- An intermediate gear shaft in a small electric gripper drive, 40 a year.
- Measured up from the underside of its lower bearing:
  - two ball bearings, bore 5, inner ring 7.6 outside, at 0 to 4 and 24 to 28 mm;
  - a 59-tooth wheel to be driven, module 0.5, 20°, axis 19 mm away, teeth at 11.5 to 15.5 mm;
  - a driven wheel to carry, bore 7, 5.5 mm long, starting at 18 mm, with a 2 × 2 × 5 mm key.
- The carried wheel is fitted at the bench and must not creep along the shaft.
- Peak torque 0.44 N m in both directions, up to 1,750 rpm, lightly greased.

The 19 mm centre distance and the 59-tooth wheel call for a 17-tooth pinion. It is cut directly into the shaft, since even a 5 mm bore would leave only 1.1 mm of wall under the 7.25 mm root.

The pinion runs from 11 to 18 mm. That overlaps the mating teeth at both ends, and its upper face becomes the stop for the carried wheel. The wheel's seat is 7.02 mm, so the wheel is pressed on as well as keyed.

The shaft is 6.8 mm below the pinion and 7.02 mm above it. Both lie under the tooth root, so the hob runs out freely, and both give the 7.6 mm inner rings a shoulder.

At peak the teeth carry 0.44 / 0.00425 = 103 N, about 170 MPa at the root over 4 mm of face. 16MnCr5 is turned, hobbed, hardened and ground on the fitted diameters. The 4.98 mm journals are bonded into their bearings.

The part in CadQuery (millimetres):

```python
"""First shaft."""

import math
import cadquery as cq

LEAD = 0.3  # lead-in chamfer of seats and shaft ends
GRIP = 0.02
SLIP = 0.02
PRESSURE_ANGLE, BACKLASH = 20, 0.06
FIRST_PINION = (0.5, 17, 0)
FIRST_SHAFT = [(5, 4, -SLIP), (6.8, 7), (FIRST_PINION, 7), (7, 6, GRIP), (5, 4, -SLIP)]
WHEEL_SEAT = 3  # the step of a shaft that takes its wheel
KEY_W = 2
KEY_SUNK = 1.2
SHORT_KEY = 5
CENTRE_D = 2


def tan(degrees):
    return math.tan(math.radians(degrees))


def turned(profile):
    """Revolves corners (radius, z) about Z."""
    return cq.Workplane("XZ").polyline(profile).close().revolve(360, (0, 0), (0, 1))


def tip_diameter(gear):
    return gear[0] * (gear[1] + 2 + 2 * gear[2])


def gear_outline(gear, z):
    """Involute teeth, one of them on +X."""
    module, teeth, shift = gear
    alpha, pitch_r = math.radians(PRESSURE_ANGLE), module * teeth / 2
    base, tip = pitch_r * math.cos(alpha), tip_diameter(gear) / 2
    root = tip - 2.25 * module
    involute = lambda a: math.tan(a) - a
    at_base = (module * (math.pi / 2 + 2 * shift * math.tan(alpha)) - BACKLASH) / (2 * pitch_r) + involute(alpha)
    half = lambda r: at_base - involute(math.acos(min(base / r, 1)))
    point = lambda r, a: (r * math.cos(a), r * math.sin(a))
    step = math.tau / teeth
    middle = (2 * base + tip) / 3
    sketch = cq.Workplane("XY", origin=(0, 0, z)).moveTo(*point(root, -at_base))
    for a in (k * step for k in range(teeth)):
        sketch = (
            sketch.lineTo(*point(base, a - at_base))
            .threePointArc(point(middle, a - half(middle)), point(tip, a - half(tip)))
            .threePointArc(point(tip, a), point(tip, a + half(tip)))
            .threePointArc(point(middle, a + half(middle)), point(base, a + at_base))
            .lineTo(*point(root, a + at_base))
            .threePointArc(point(root, a + step / 2), point(root, a + step - at_base))
        )
    return sketch.close()


def shaft_steps(steps):
    """(diameter, from, to, gear or None) of each step."""
    out, z = [], 0
    for size, length, *fit in steps:
        gear = size if isinstance(size, tuple) else None
        out.append((tip_diameter(gear) if gear else size + sum(fit), z, z + length, gear))
        z += length
    return out


def shaft_profile(steps):
    """Corners (radius, z) of the shaft, with a lead-in at each step that something is fitted over."""
    corners, rows = [], shaft_steps(steps)
    for step, (d, z0, z1, _), above in zip(steps, rows, [*rows[1:], (0,)]):
        r, fitted, drop = d / 2, len(step) > 2, (d - above[0]) / 2
        lead = drop if drop < LEAD + 0.2 else LEAD  # a low shoulder is all chamfer
        corners += [(r - LEAD, z0), (r, z0 + LEAD)] if fitted and z0 == 0 else [(r, z0)]
        corners += [(r, z1 - lead), (r - lead, z1)] if fitted and z0 > 0 else [(r, z1)]
    return list(dict.fromkeys((round(r, 4), z) for r, z in corners))


def key_middle(steps):
    _, z0, z1, _ = shaft_steps(steps)[WHEEL_SEAT]
    return (z0 + z1 - LEAD) / 2


steps = FIRST_SHAFT
key = SHORT_KEY

rows = shaft_steps(steps)
length = rows[-1][2]
part = turned([(0, 0), *shaft_profile(steps), (CENTRE_D / 2, length), (0, length - CENTRE_D / 2 / tan(30))])
for d, z0, z1, gear in (row for row in rows if row[3]):
    part = part.cut(cq.Workplane("XY", origin=(0, 0, z0)).circle(d / 2).extrude(z1 - z0))
    part = part.union(gear_outline(gear, z0).extrude(z1 - z0))

keyway = (
    cq.Workplane("YZ", origin=(steps[WHEEL_SEAT][0] / 2 - KEY_SUNK, 0, key_middle(steps)))
    .slot2D(key, KEY_W, 90)
    .extrude(KEY_W)
)

result = part.cut(keyway)
```
